When a cryopump runs without a vacuum gauge, its side port, a quick coupling for a 12.7 mm tube, needs a closure that can be pulled out by hand. Measured inward from the outer face of the coupling's 26 mm nut, a 13 mm bore ends on a shoulder at 22 mm, and an FKM O-ring with a 12.4 mm hole sits about 9 mm deep, where tightening the nut squeezes it onto the tube; outward, 40 mm is free. The inside is at 1e-9 mbar, so the atmosphere pushes inward with 13 N (0.1 MPa × 127 mm²), while at warm-up up to 20 kPa pushes outward; the port may reach 70 °C, oil, zinc and cadmium are barred, and 300 closures are needed a year.

The closure has to look like a gauge tube to the O-ring and give the fingers something to hold. It is turned from PEEK rod, which gives off little gas in vacuum and stands 70 °C easily.

The shank is 12.7 mm across and 20 mm long. It passes well beyond the O-ring and ends 2 mm short of the shoulder, so the head always seats on the nut. A 1.5 mm chamfer brings the tip down to 9.7 mm, which enters the 12.4 mm ring without cutting it.

The head is 30 mm across and 11 mm thick. It stands 2 mm proud of the nut all round for gripping, takes the 13 N from the atmosphere, and uses 11 of the 40 mm free. At warm-up the outward push is only 0.02 × 127 = 2.5 N, which the squeezed O-ring holds by friction.

CAD program (CadQuery, mm):

```python
"""Gauge plug."""

import cadquery as cq

GAUGE_TUBE = 12.7

result = (
    cq.Workplane("XY")
    .circle(30 / 2)
    .extrude(11)
    .faces(">Z")
    .chamfer(1.5)
    .union(
        cq.Workplane("XY")
        .circle(GAUGE_TUBE / 2)
        .extrude(-20)
        .faces("<Z")
        .chamfer(1.5)
    )
)
```
